The oil conservator of an outdoor transformer is a horizontal drum, 680 mm in outside diameter with a 4 mm wall, and it needs a vertical vent between the air above its oil and a breather hanging underneath. Measured from the drum's lowest outside point, the breather's M20 × 1.5 socket, 15 mm deep, starts 60 mm below and the drum's inner crown lies 676 mm above; the breather weighs 2 kg, and no oil may run down into it even when the drum is nearly full. Air moves slowly both ways as the oil warms and cools, in weather from −20 to +40 °C, for decades, and 100 vents are needed a year.

The vent has to open as high as possible in the drum and still reach a screwed breather below it. One straight steel tube does both: 715 mm long, it starts 60 mm under the drum and ends 655 mm above the drum's lowest point. That leaves 21 mm under the crown. The ring-shaped opening there is π × 14 × 21 = 920 mm², six times the 154 mm² bore, so the crown does not throttle the air.

The outside is 20 mm, so the breather's thread is cut straight on the tube and no adaptor is needed. With a 14 mm bore, about 2 mm of wall remains under the thread, ample for a 2 kg breather. S235 can be welded oil-tight into the drum's wall and painted with it. At 100 a year, sawing tube to length and threading one end needs no special tooling.

CAD program (CadQuery, mm):

```python
"""Air pipe; z = 0 is its lower end, 60 mm below the drum's lowest outside point, and z points up."""

import cadquery as cq

DRUM_D = 680
AIR_PIPE_D = 20
AIR_PIPE_BORE = 14
AIR_PIPE_DROP = 60


def make_air_pipe():
    return (
        cq.Workplane("XY")
        .circle(AIR_PIPE_D / 2)
        .circle(AIR_PIPE_BORE / 2)
        .extrude(AIR_PIPE_DROP + DRUM_D - 25)
    )


result = make_air_pipe()
```
